An operator teaches a welding robot by pulling it along with a round hand grip, 26 mm in diameter, that sits in a half-round seat beside the torch. This part holds the grip down in that seat. The datum is the grip's axis, at the middle of the seat's 28 mm length. The seat's flats are 0.5 mm below the axis and reach 22 mm to each side, with an M4 thread 17.5 mm to each side, 8.5 mm deep. The hand pulls with up to 100 N, about 80 mm along the grip from the middle of the seat, and the grip must neither turn nor tilt. Bare hands touch the part all day. Two hundred a year will do.

The shape is the same all along the grip, so it can be milled as one outline from 28 mm of 6061-T6 plate, then tumbled smooth for the hand and anodised.

It is a half shell for the 26 mm grip, 8 mm thick over the top, with an ear on each side. Its flats lie 0.5 mm above the axis, which leaves a 1 mm gap to the seat. The screws then squeeze the grip and never just close metal on metal.

Two M4 screws at 3 kN press with 6 kN over 28 mm. The seat stays closed up to 6,000 x 0.028 / 6 = 28 Nm, and the hand's pull makes 8.

The heads sit in 7.6 mm counterbores whose floor is 8 mm above the axis, and so lie about 0.5 mm below the slant. With the floor at 10 mm their outer edges would stand a little over 1 mm proud, and bare hands would rub on them all day. M4 x 16 screws reach 7.5 mm into the 8.5 mm threads. The corners are cut off at a slant, so the shell itself has no sharp shoulder for the palm.

CAD program (CadQuery, mm):

```python
"""Grip clamp cap. The brief's datum lies at x = -51, y = 146, z = 122; the grip runs along z, and the cap's top faces +y."""

import cadquery as cq

CLAMP_Z = (108, 136)
CLAMP_GAP = 1
TEACH_AT = (-51, 146)
TEACH_D = 26
CLEAR = {3: 3.4, 4: 4.5, 5: 5.5, 6: 6.6, 8: 9, 10: 11, 16: 17}
CLAMP_EAR, CLAMP_CAP = 9, 14


def clamp_cap(centre, d):
    """The counterbores' floors lie 8 above the axis, so that the heads sink below the slant."""
    half, top = d / 2 + CLAMP_EAR, d / 2 + 8
    length = CLAMP_Z[1] - CLAMP_Z[0]
    base = cq.Workplane("XY", origin=(*centre, CLAMP_Z[0]))
    screw_x = d / 2 + CLAMP_EAR / 2
    screw_plane = cq.Plane(
        origin=(centre[0], centre[1] + top, sum(CLAMP_Z) / 2),
        xDir=(1, 0, 0),
        normal=(0, 1, 0),
    )
    return (
        base.polyline([
            (-half, CLAMP_GAP / 2),
            (half, CLAMP_GAP / 2),
            (half, CLAMP_CAP - 2),
            (half - 14, top),
            (14 - half, top),
            (-half, CLAMP_CAP - 2),
        ])
        .close()
        .extrude(length)
        .cut(cq.Workplane("XY", origin=(*centre, CLAMP_Z[0])).circle(d / 2).extrude(length))
        .copyWorkplane(cq.Workplane(screw_plane))
        .pushPoints([(screw_x, 0), (-screw_x, 0)])
        .cboreHole(CLEAR[4], 7.6, top - CLAMP_CAP + 6)
    )


result = clamp_cap(TEACH_AT, TEACH_D)
```
